The front cover of a robot hides its boards, and comes off forward in service. On each side a rib inside the cover must snap onto a fixed, upright steel pin, 6 mm across, and let go again at a firm pull, without tools. Take the pin's axis as datum. The cover, 3 mm ABS, ends at a seam 28 mm behind it. The cover's inner face lies about 17.5 mm outboard at the seam, 16.5 mm abreast of the pin and 10 mm outboard at 37 mm ahead of it. The pin has 12 mm of free length below its collar. Two screws elsewhere lock the cover, so the snap only locates it and holds it meanwhile. With two in each robot, 400 are needed a year, and left and right should be the same piece.

A snap that is part of the rib saves a clip, and ABS both flexes and bonds to the cover. A laser would melt ABS and draw toxic fumes from it, so I mill the rib from 6 mm sheet. Its outer edge follows the shell, and turned over it fits the other side.

The rib is a fork, open to the rear, with a slot 6.3 mm wide for the 6 mm pin. The mouth flares, so the fitter needn't see the pin.

A barb on the inner prong stands 0.6 mm in the pin's way, just behind its middle. The solid fork would be too stiff, so a 2 mm relief slot runs forward beside the seat and frees the prong over about 27 mm. With 8 mm of thickness the strain is 1.5 × 8 × 0.6/27² = 1 %, which ABS bears repeatedly, and the side force is about 50 N. Ahead of the relief, 12 mm of solid rib joins both prongs.

The model, in build123d:

```python
"""Cover rib. The origin lies on the robot's middle plane, level with the seam and the rib's underside; the pin's axis is at COVER_PIN, x points outboard and y to the rear."""

import math
from bisect import bisect
from build123d import *

SHEET = 1.9
WALL = 3
RIB = 6
CLEAR = {3: 3.4, 4: 4.5, 5: 5.5, 6: 6.6}
UPPER_ROWS = [(460, 195, 195, 195, 2.3), (560, 194, 194, 194, 2.3), (660, 193, 193, 193, 2.3), (740, 192, 188, 192, 2.3),
              (812, 189, 179, 189, 2.3), (866, 184, 166, 185, 2.3), (950, 174, 144, 176, 2.3)]
PANEL_Z = (545, 760)
COVER_PIN = (171, -28)
COVER_RIB_Z = PANEL_Z[1] - SHEET - RIB - 2
COVER_BARB = 0.6
COVER_FINGER = 24
HINGE_PIN = 6


def steps(a, b, count):
    return [a + (b - a) * k / count for k in range(count + 1)]


def blend(rows, z):
    """The row at z, on smooth curves that pass through the given rows and never overshoot them."""
    k = min(max(bisect([r[0] for r in rows], z) - 1, 0), len(rows) - 2)
    h = rows[k + 1][0] - rows[k][0]
    t = (z - rows[k][0]) / h

    def slope(j, i):
        p, q = ((rows[m + 1][i] - rows[m][i]) / (rows[m + 1][0] - rows[m][0]) for m in (max(j - 1, 0), min(j, len(rows) - 2)))
        return 2 * p * q / (p + q) if p * q > 0 else 0

    return [(1 + 2 * t) * (1 - t) ** 2 * rows[k][i] + t * (1 - t) ** 2 * h * slope(k, i)
            + t * t * (3 - 2 * t) * rows[k + 1][i] + t * t * (t - 1) * h * slope(k + 1, i) for i in range(1, len(rows[0]))]


def oval(a, front, rear, n, turn):
    """A point of a rounded square, turn degrees from the front toward +x."""
    s, c = math.sin(math.radians(turn)), -math.cos(math.radians(turn))
    r = (abs(s / a) ** n + abs(c / (front if c < 0 else rear)) ** n) ** (-1 / n)
    return r * s, r * c


def skin_at(rows, z, turn, inset=0.0):
    """A point of the skin at height z, or of the surface that lies inset under it."""
    at = lambda h, t: Vector(*oval(*blend(rows, h), t), h)
    point, h = at(z, turn), z
    for _ in range(3 if inset else 0):
        normal = (at(h, turn + 0.05) - at(h, turn - 0.05)).cross(at(h + 0.05, turn) - at(h - 0.05, turn)).normalized()
        h = z + inset * normal.Z
        point = at(h, turn) - normal * inset
    return point


def curve(points, closed=False):
    return Edge.make_spline(points, periodic=closed, parameters=list(range(len(points) + closed)))


def girth(rows, z, inset=0.0):
    """The whole section of the skin at z."""
    return Face(Wire([curve([skin_at(rows, z, t, inset) for t in steps(180, 540, 60)[:-1]], True)]))


def skin_section(rows, z, inset=0.0):
    return Pos(0, 0, -z) * girth(rows, z, inset)


def holes(points, d, z=0):
    """Through holes along z in the piece that is being built."""
    for point in points:
        add(Pos(point[0], point[1], z) * Solid.make_cylinder(d / 2, 2000, Plane.XY.offset(-1000)), mode=Mode.SUBTRACT)


def upper_rib(z, side, screws):
    """Bonded into an upper shell, behind (1) or ahead of (-1) the seam."""
    with BuildPart() as rib:
        with BuildSketch():
            add(skin_section(UPPER_ROWS, z + RIB, WALL + 0.05))
            with Locations((screws[0][0] + 14, side * 33)):
                RectangleRounded(50, 64, 5, mode=Mode.INTERSECT)
        extrude(amount=RIB)
        holes(screws, CLEAR[4] + 0.5)
    return rib.part


r = HINGE_PIN / 2
with BuildPart() as rib:
    add(upper_rib(COVER_RIB_Z, -1, [COVER_PIN]))
    with BuildSketch():  # a fork with a lead-in, whose inner prong springs over the pin
        with Locations(COVER_PIN):
            SlotCenterPoint((0, 20), (0, 0), HINGE_PIN + 0.3)
            Polygon((0, 8), (7, 30), (-7, 30), align=None)
            SlotCenterPoint((1 - r, -COVER_FINGER / 2), (1 - r, 0), 2)
            with Locations((COVER_BARB - HINGE_PIN, r - 0.2)):
                Circle(r, mode=Mode.SUBTRACT)
    extrude(amount=RIB, mode=Mode.SUBTRACT)

result = rib.part
```
